A robot's drive wheel is steered by a pinion that walks round a fixed gear. We need that gear, 300 a year.

Heights are measured down from the seat in the plate above, a flat 286 mm in diameter with a 170 mm bore, 19 mm deep, at its centre. The slewing ring's outer race lies from 6 to 28 mm down. It is 260 mm in diameter, with eight M8 threads on a 240 circle, and its screws come from above through the plate. The inner race turns with the turntable, and its top lies 9 mm down. The pinion has 20 teeth of module 2 and a 20° pressure angle. Its axis is 160 mm from the steering axis, and its teeth lie from 7 to 27 mm down. The turntable's top passes 31 mm down.

Keep a 160 mm bore open for cables. Peak steering torque is 400 N m, and the wheel reverses constantly.

With module 2 and 160 mm between axes, 20 pinion teeth leave 140 for the ring, a ratio of 7:1. The pitch radius is 140 mm, so 400 N m puts 2.9 kN on the teeth. Constant reversing over one arc wears them, hence 42CrMo4, turned, hobbed and hardened at the teeth.

The gear wraps round the slewing ring instead of standing above it. A recess 260 mm wide and 20 deep takes the outer race, and a 6 mm web is clamped between race and plate by the same eight M8 screws. That leaves 7.5 mm of steel behind the tooth roots.

The recess centres the gear on the bearing, so the backlash stays even as the wheel turns. A 4 mm spigot only guides it into the plate's bore, with 0.2 mm of play. The toothed body is 26 mm high: it covers 19 mm of the pinion and stays 5 mm above the turntable.

CAD program (CadQuery, mm):

```python
"""Ring gear. Its lower face is z = 0, and z points up: the seat in the plate above is at z = 26."""

import math
import cadquery as cq

BRIDGE_BORE = 170
BRIDGE_PLAY = 0.2
TABLE_BORE = 160
SLEW_D = 260
SLEW_PCD_OUT = 240
MODULE = 2
RING_TEETH = 140
BACKLASH = 0.1
RING_W, RING_WEB, RING_SPIGOT = 26, 6, 4
CLEAR = {3: 3.4, 4: 4.5, 5: 5.5, 6: 6.6, 8: 9, 10: 11, 12: 13.5}


def polar(r, angle):
    return r * math.cos(math.radians(angle)), r * math.sin(math.radians(angle))


def circle_of(d, count, first=0):
    return [polar(d / 2, first + k * 360 / count) for k in range(count)]


def turned(*points):
    """Half a section, as (radius, z), turned about the z axis."""
    return cq.Workplane("XZ").polyline(points).close().revolve(360, (0, 0, 0), (0, 1, 0))


def involute(teeth):
    """The outline of a hobbed spur gear of 20 degrees, with a tooth on +x."""
    pressure, pitch_r = math.radians(20), MODULE * teeth / 2
    base, root, tip = pitch_r * math.cos(pressure), pitch_r - 1.25 * MODULE, pitch_r + MODULE
    roll = lambda r: math.tan(a := math.acos(min(base / r, 1))) - a
    half = lambda r: math.degrees((math.pi * MODULE / 2 - BACKLASH) / (2 * pitch_r) + roll(pitch_r) - roll(r))
    start = root + 0.3 * MODULE
    flank = [start + (tip - start) * k / 4 for k in range(5)]
    foot = half(start) + math.degrees(0.17 * MODULE / root)
    outline = cq.Workplane("XY").moveTo(*polar(root, -foot))
    for k in range(teeth):
        mid = k * 360 / teeth
        outline = (
            outline.lineTo(*polar(start, mid - half(start)))
            .spline([polar(r, mid - half(r)) for r in flank[1:]], includeCurrent=True)
            .threePointArc(polar(tip, mid), polar(tip, mid + half(tip)))
            .spline([polar(r, mid + half(r)) for r in reversed(flank[:-1])], includeCurrent=True)
            .lineTo(*polar(root, mid + foot))
            .threePointArc(polar(root, mid + 180 / teeth), polar(root, mid + 360 / teeth - foot))
        )
    return outline.close()


SLEW_OUTER_HOLES = circle_of(SLEW_PCD_OUT, 8, 22.5)
RING_SEAT = RING_W - RING_WEB

r, top = (BRIDGE_BORE - BRIDGE_PLAY) / 2, RING_W + RING_SPIGOT
spigot = turned((0, RING_W), (r, RING_W), (r, top - 0.5), (r - 0.5, top), (0, top))

r, bore = SLEW_D / 2, TABLE_BORE / 2
inside = turned((0, 0), (r + 1, 0), (r, 1), (r, RING_SEAT), (bore, RING_SEAT), (bore, top), (0, top))

holes = cq.Workplane("XY").pushPoints(SLEW_OUTER_HOLES).circle(CLEAR[8] / 2).extrude(top)

result = involute(RING_TEETH).extrude(RING_W).union(spigot).cut(inside).cut(holes)
```
